This part holds a dispenser's dose-setting stop block at its height inside the sliding sleeve. Radii are from the sleeve's axis, heights from its inside floor.

The part drops from above into a dovetail groove. The groove's back is at radius 14.7 mm and 9.2 mm wide at the floor, growing to 15.5 and 11.7 mm at 88 mm; its flanks close inward at 25°. A 4.6 mm slot through the sleeve behind it ends at 76 mm.

The block is 16 mm tall, with teeth 0.45 mm high at 1.263 mm pitch, tips at radius 13.6 mm. Its neck, 4.4 x 12 mm, passes out through the slot, and a knob outside the sleeve clamps the block outward. Limit its centre to heights from 10.2 to 67 mm. A fixed collar of radius 12.7 mm passes inside.

The block presses down with 40 N. The piston's area is 158.4 mm² and doses must hold within 0.05 mL. Dry; 3,000 a year.

A slipping stop spoils the dose, so this bar holds the block by teeth instead of friction. They match the block's: 1.263 mm pitch, 0.45 mm deep, cut into a face at radius 13.15 mm that clears the collar.

A 4.6 mm window lets the neck through. It runs from 4.2 to 73 mm, so its ends also limit the setting. The two legs beside it have 4.5 mm² at their weakest, and 40 N gives 9 MPa. Glass-filled polypropylene carries that and stays stiff. Moulding forms all the teeth at once, in two halves.

The bar tapers with its groove and has 0.08 mm of play each side. A barb then snaps into the slot's end. It needs 0.35 mm of room there, but a lift of that much would cost 0.35 x 158.4 = 55 mm³, or 0.055 mL. The lowest 4 mm is therefore 0.08 mm wider than the groove and wedges the bar on the floor.

CAD program (build123d, mm):

```python
"""Toothed bar. Z counts from the sleeve's underside, 2 mm below its inside floor; the slot is toward -Y."""

from math import pi, radians, tan
from build123d import *

WALL = 2
BORE = 14.2
PER_ML = 1000 / (pi * BORE**2 / 4)
STEP = 0.2 * PER_ML
SLOT_W = 4.6
SLOT_TO = 78
ONE_ML_Z = 69
CORE_SLOPE = 0.009
BAR_BACK, BAR_HALF, BAR_TOP, BAR_PLAY, TOOTH_TIP, TOOTH_H = 14.7, 4.6, 90, 0.08, 13.15, 0.45
BAR_TIGHT, BARB_ROOM = 0.08, 0.35  # the bar's foot in its groove, and the room past its barb
NECK_HALF = 6


def section(points, plane=Plane.XZ):
    """A flat face through the points."""
    return plane * Face(Wire.make_polygon(points))


def dovetail(z, play=0, wider=0):
    # The groove for the toothed bar; it widens upward with the core's draft
    grown = CORE_SLOPE * (z - WALL)
    back, half, front = BAR_BACK + grown - play / 3, BAR_HALF + 1.6 * grown - play + wider, 12
    mouth = half - (back - front) * tan(radians(25))
    return section([(-half, -back), (half, -back), (mouth, -front), (-mouth, -front)], Plane.XY.offset(z))


def teeth(z, first, last, back):
    # A toothed side view, from tooth first to tooth last about z, closed at the radius back
    line = [(-TOOTH_TIP - TOOTH_H * (i % 2), z + i * STEP / 2) for i in range(2 * first, 2 * last + 1)]
    return section([(-back, line[0][1]), *line, (-back, line[-1][1])], Plane.YZ)


BAR_WINDOW = ONE_ML_Z - 9 * PER_ML - NECK_HALF, ONE_ML_Z + NECK_HALF

with BuildPart() as p:
    loft([dovetail(WALL, BAR_PLAY), dovetail(BAR_TOP, BAR_PLAY)])
    loft([dovetail(z, BAR_PLAY, BAR_PLAY + BAR_TIGHT / 2) for z in (WALL, BAR_WINDOW[0])])  # the wedged foot keeps the bar on the sleeve's floor
    split(bisect_by=Plane.XZ.offset(TOOTH_TIP))
    extrude(teeth(ONE_ML_Z, -52, 7, 12), 8, both=True, mode=Mode.SUBTRACT)
    with Locations((0, -BAR_BACK, sum(BAR_WINDOW) / 2)):
        Box(SLOT_W, 6, BAR_WINDOW[1] - BAR_WINDOW[0], mode=Mode.SUBTRACT)
    back, top = BAR_BACK + CORE_SLOPE * (SLOT_TO - WALL), SLOT_TO - BARB_ROOM  # a barb snaps into the end of the slot
    extrude(section([(0.2 - back, top - 2.5), (-back - 0.5, top - 0.5), (-back - 0.5, top), (0.2 - back, top)], Plane.YZ), 1.7, both=True)

result = p.part
```
